End fitting for a corrugated suction hose; it locks onto a pool cleaner by a twist.

- Hose: 45 mm over its ribs, 41.6 mm between them, bore 38 mm, rib pitch 5 mm. The joint must be tight and permanent.
- Spigot to be gripped: 40 mm across, with two opposite lugs, 6 mm in diameter and 44.6 mm over both. The lugs' centres lie 11 mm from the tip.
- A wider part surrounds the spigot from 12.3 mm behind the lugs' centres; do not touch it.
- The lock must click, and not shake loose in use.
- Pull: 100 N along the hose.
- Wet hands, sun, chlorinated water.
- Quantity: 60,000 a year.

A tight, permanent joint without glue or clamp points to moulding the cuff straight onto the hose, in UV-stabilised PP; plain PP turns brittle in the sun. It covers 14 mm of hose and fills the grooves there, which catches two ribs. Each rib offers about 230 mm², so 100 N is only 0.22 MPa.

The socket has 0.15 mm of room a side at its floor, and its mouth lies 11.5 mm from the lugs' centres, 0.8 mm short of the wider part. Two curved channels, about 6.8 mm wide, lead the lugs in under a bridge and round by 56 degrees. On the way a bump narrows the channel to about 5.9 mm. The spigot's tip meets the socket's floor after 0.3 mm, just before the lug reaches the channel's far wall, so the 6 mm lug has to spring the tongue beside it by about 0.15 mm, which gives the click; how firmly that holds is to be tested.

In the locked place each lug bears on about 12 mm² of wall, 4 MPa at 100 N. The grip is 54 mm across with eight flutes for wet fingers. The mould's halves form the channels from outside, and a core the socket.

CAD program (build123d, mm):

```python
"""Female cuff. z = 0 is the hose's cut end, and the hose runs up from there; the lugs' centres lie at z = -15.5, the socket's mouth at -27."""

import math
from functools import cache
from typing import NamedTuple
from build123d import *

class Via(NamedTuple):
    """A point that an arc passes on its way from one corner to the next."""
    u: float
    v: float


DRAFT = 0.75
SPIGOT_R = 20
LOCK_D = 6
LOCK_R = 22.3
LOCK_TURN = 28
LOCK_DEPTH, LOCK_LEAD, LOCK_PLAY = 11.5, 11, 0.3  # from the socket's mouth to the lugs, and from the lugs to the spigot's tip
CUFF_Z, CUFF_R, GRIP_Z, CUFF_GRIP_R, CUFF_FLUTES = (-27, 14), 23.3, -2, 27, 8
LOCK_Z = CUFF_Z[0] + LOCK_DEPTH
SOCKET_FLOOR_Z = LOCK_Z + LOCK_LEAD + LOCK_PLAY
CLICK_Y, CLICK_HEIGHT = 7, 0.95  # the narrowing, on the tongue between channel and mouth, which springs
CUFF_OVALS = [(18.2, 9.4, 0.6), (16.2, 7.2, 1.3)]  # raised rims round each channel: half length, half height, rise
HOSE_R, HOSE_ROOT_R, HOSE_BORE, HOSE_PITCH = 22.5, 20.8, 19, 5
HOSE_RIB = [(HOSE_ROOT_R, 0), (HOSE_ROOT_R, 1), (HOSE_R, 1.9), (HOSE_R, 4.1)]
HOSE_BENDS = [(25, 0), (175, 13), (275, 42), (26, 0)]  # length and turn of each stretch; half of a 1 m section


def path(*points, closed=False):
    """Lines and arcs through corners (u, v) or (u, v, fillet radius)."""
    points, edges = list(points) + [points[0]] * closed, []
    for k, (a, b) in enumerate(zip(points, points[1:])):
        if isinstance(b, Via):
            edges.append(Edge.make_three_point_arc(a[:2], tuple(b), points[k + 2][:2]))
        elif not isinstance(a, Via):
            edges.append(Edge.make_line(a[:2], b[:2]))
    return Wire(edges)


def outline(*points, on=Plane.XZ):
    """A closed sketch through such corners; on Plane.XZ they are (radius, z) of a revolve."""
    face = Face(path(*points, closed=True))
    face = face if face.normal_at().Z > 0 else -face
    for u, v, *radius in points:
        if radius:
            face = face.fillet_2d(radius[0], [face.vertices().sort_by_distance((u, v, 0))[0]])
    return on * face


def spun(*points, axis=Axis.Z, on=Plane.XZ):
    with BuildPart() as body:
        revolve(outline(*points, on=on), axis)
    return body.part


def rib(span, thick, root, tip):
    """A rib along z that spans these x, thinning from its root to its tip."""
    with BuildPart() as body:
        with BuildSketch(Plane.XY.offset(root)):
            with Locations((sum(span) / 2, 0)):
                Rectangle(span[1] - span[0], thick)
        extrude(amount=tip - root, taper=DRAFT)
    return body.part


def cuff_grip():
    """The cuff's fluted end, which holds the hose."""
    top = CUFF_Z[1]
    with BuildPart() as grip:
        revolve(outline((0, SOCKET_FLOOR_Z), (CUFF_R, SOCKET_FLOOR_Z), (CUFF_R, GRIP_Z), Via(CUFF_GRIP_R - 0.9, GRIP_Z + 3.5),
                        (CUFF_GRIP_R, GRIP_Z + 8), (CUFF_GRIP_R - 0.2, top - 0.5, 1), (HOSE_ROOT_R, top), (0, top)), Axis.Z)
        with PolarLocations(CUFF_GRIP_R + 8.4, CUFF_FLUTES, 180 / CUFF_FLUTES):
            with Locations((0, 0, GRIP_Z + 11.5)):
                Sphere(10.4, mode=Mode.SUBTRACT)
                Cone(10.4, 10.7, 10, align=(Align.CENTER, Align.CENTER, Align.MIN), mode=Mode.SUBTRACT)
    return grip.part


def hose_ribs(length):
    """Radius and run of the hose's outside; it is cut between two ribs."""
    return [(r, run) for k in range(int(length / HOSE_PITCH) + 1) for r, z in HOSE_RIB if (run := k * HOSE_PITCH + z) <= length]


def hose_end(length=HOSE_BENDS[0][0]):
    """The room that the hose takes in a cuff, which is moulded onto its end and fills its grooves."""
    ribs = hose_ribs(length)
    return spun((0, 0), *ribs, (0, ribs[-1][1]))


def lock_channel():
    """Side view of the channel that a lug follows: in under the bridge, round, and past a narrowing."""
    end, half, mouth = CUFF_R * math.sin(math.radians(LOCK_TURN)) + 2.4, LOCK_D / 2 + LOCK_PLAY, CUFF_Z[0] + 4.5
    low, high, entry = LOCK_Z - half, LOCK_Z + half, 2 * half + 0.6 - end
    return outline((-end - 1.5, mouth), (entry, mouth), (entry, low, 3), (CLICK_Y - 4, low), (CLICK_Y - 0.5, low + CLICK_HEIGHT, 2), (CLICK_Y + 2, low),
            (end, low, half - 0.4), (end, high, half - 0.4), (-end + 5, high), Via(-end + 0.4, LOCK_Z + 1.2), (-end - 1.3, LOCK_Z - 3), on=Plane.YZ.offset(12))


@cache
def female_cuff_blank():
    low = CUFF_Z[0]
    with BuildPart() as side:
        for length, height, rise in CUFF_OVALS:
            with BuildPart():
                with BuildSketch(Plane.YZ.offset(12)):
                    with Locations((0, LOCK_Z - 0.5)):
                        Ellipse(length, height)
                extrude(amount=16)
                Cylinder(CUFF_R + rise, -2 * low, mode=Mode.INTERSECT)
        # the bridge over the channel's entry
        with BuildPart():
            revolve(outline((CUFF_R - 1, low), (CUFF_R + 2.8, low, 2), (CUFF_R + 2.8, low + 4.4, 2), (CUFF_R - 1, low + 4.4)), Axis.Z)
            extrude(outline((0, -18.8), (30, -18), (30, -4), (20, 2), (0, 2.5), on=Plane.XY.offset(low)), 5, mode=Mode.INTERSECT)
    with BuildPart() as cuff:
        add(cuff_grip())
        revolve(outline((0, low), (CUFF_R + 0.9, low, 0.5), (CUFF_R + 0.9, low + 1.4), (CUFF_R, low + 3), (CUFF_R, SOCKET_FLOOR_Z), (0, SOCKET_FLOOR_Z)), Axis.Z)
        with PolarLocations(0, 2):
            add(side.part)
        for turn in (0, 180):
            extrude(Rot(0, 0, turn) * lock_channel(), 16, taper=-0.6, mode=Mode.SUBTRACT)
    return cuff.part


def female_cuff_bore():
    low = CUFF_Z[0]
    with BuildPart() as room:
        revolve(outline((0, low), (SPIGOT_R + 0.9, low), (SPIGOT_R + 0.42, low + 1), (SPIGOT_R + 0.15, SOCKET_FLOOR_Z),
                        (HOSE_BORE + 0.1, SOCKET_FLOOR_Z), (HOSE_BORE, 0), (0, 0)), Axis.Z)
        add(Rot(0, 0, -LOCK_TURN) * rib((-LOCK_R - 0.4, LOCK_R + 0.4), LOCK_D + 1, low, low + 8))
    return room.part


with BuildPart() as cuff:
    add(female_cuff_blank())
    add([female_cuff_bore(), hose_end()], mode=Mode.SUBTRACT)

result = cuff.part
```
